- Seals a push-in lid in the paint cup of a spray gun, and is the only thing that holds the lid on.
- Datum: top of the cup's rim; distances run down from it.
- Lid: 77 mm across, with a groove 75 mm across from about 4.2 to 9.8 mm.
- Cup: 82 mm inside below 4.6 mm; above that the wall necks in to 81.2 mm.
- Load: about 6 N of paint if a full gun is tipped over. It should hold at least 20 N, yet come off by hand.
- Fitted to the lid without tools, and replaceable.
- Paints and thinners; pushed in and out several times a day.
- 50,000 a year.

The neck under the cup's rim is a ready-made catch, so one lip can both seal and hold. I mould the ring in low-density polyethylene: it bends easily, takes a rinse in thinner though not a long soak, and stretches the 2.7% needed to pass over the lid's 77 mm plug into its groove.

A foot ring of 75 mm bore sits in the groove. From its lower edge a lip about 0.9 mm thick slopes up and outward. Pushed down, it folds in; pulled up, its end catches under the neck. The lip ends 4.5 mm below the rim, just where the neck begins.

Unbent, the lip is 82.6 mm across, so in the 82 mm wall it is bent by 0.3 mm a side. To leave, it must give another 0.4 mm. I estimate a straight pull of 35 to 50 N, to be tested, and less when one side is prised up first.

Foot and lip are both near 1 mm thick, so the ring cools evenly. The open channel between them faces up and draws straight from the mould.

The part in FreeCAD (millimetres):

```python
"""Lid seal. Its lip seals in the cup's wall and snaps under the rim; drawn unbent."""

import FreeCAD as App
import Part
from FreeCAD import Vector

PLAY = 0.1
LIP_BENT = 0.3
CUP_T = 0.5
CUP_D = 83
LID_GROOVE = (75, -9.5, -4.5)

(bore, foot, top), crest = LID_GROOVE, CUP_D - 2 * CUP_T + 2 * LIP_BENT
lip = [(bore + 4.8, foot), (crest, top - 0.5), (crest - 0.4, top), (crest - 1.8, top), (bore + 3.8, foot + 1.2)]
profile = [(bore, foot), *lip, (bore + 2.3, foot + 1.2), (bore + 2, top), (bore - PLAY, top)]
points = [Vector(d / 2, 0, z) for d, z in profile]
section = Part.Face(Part.makePolygon(points + points[:1]))
seal = section.revolve(Vector(0, 0, 0), Vector(0, 0, 1), 360)

result = seal
Part.show(result)
```
